- Holds one side of a plastic battery hood away from a mower's steel side plate.
- The side plate's outer face is the datum, y 0. The part is fixed to it for good.
- At the fixing point the hood's inner face is at y 70.4. It leans 3.15 degrees from the plate, and the screw stands square to the hood.
- The hood is 3.5 mm thick there. Its 12 mm hole takes an M6 × 16 screw in a 9 mm spacer, under a 1.6 mm washer, and the hood must be free to shift 1.5 mm any way as it warms.
- Someone may lean on the hood: 500 N across the part's end.
- Rain and washing; the hood comes off for service.
- Quantity: 300 a year.

This is a welded standoff with a thread in its end, so I saw it from 20 mm round S235, which welds without trouble.

The foot is mitred at 3.15 degrees. The stud then stands square to the hood while its foot sits flat on the plate. Length along its axis is 70.5 mm.

The diameter comes from the hood's 12 mm hole. A 20 mm end backs the plastic with a ring 4 mm wide, and 2.5 mm is left when the hood has shifted fully. Strength is no issue: 500 N × 70.5 mm over 785 mm³ gives 45 MPa at the weld.

The M6 thread is 16 mm deep. The screw passes 5.1 mm of washer and spacer and still engages 10.9 mm.

CAD program (CadQuery, mm):

```python
"""Side hood stud. Z runs along its axis toward the hood, from the middle of its foot.
The Y values below count from the mower's centre line; the brief's y 0, the side plate's outer face, is at SIDE_Y."""

from math import hypot
import cadquery as cq

T5 = 4.76
WALL_Y = 400  # inner face of the side plates
SIDE_Y = WALL_Y + T5
SKIN = 3.5
HOOD_HALF = 484
SKIRT_SIDE = ((0, HOOD_HALF, 0), (0, 1, 0.055))  # faces are (a point, the way that they look)
HOOD_SIDE_SCREW = (622, 97)

STUD_D, STUD_TAP = 20, 16
SLOPE = SKIRT_SIDE[1][2]
SEAT_Y = HOOD_HALF - SLOPE * HOOD_SIDE_SCREW[1]  # the skirt's outer face at the screw
SIDE_STUD = (SEAT_Y - SIDE_Y) * hypot(1, SLOPE) - SKIN

# everything below the foot's mitre
foot = (
    cq.Workplane("XZ")
    .polyline([(-STUD_D, -STUD_D * SLOPE), (STUD_D, STUD_D * SLOPE), (STUD_D, -STUD_D), (-STUD_D, -STUD_D)])
    .close()
    .extrude(STUD_D, both=True)
)

result = (
    cq.Workplane("XY", origin=(0, 0, SIDE_STUD))
    .circle(STUD_D / 2)
    .extrude(-(SIDE_STUD + 5))
    .faces(">Z")
    .workplane(origin=(0, 0, SIDE_STUD))
    .hole(6, STUD_TAP)
    .cut(foot)
)
```
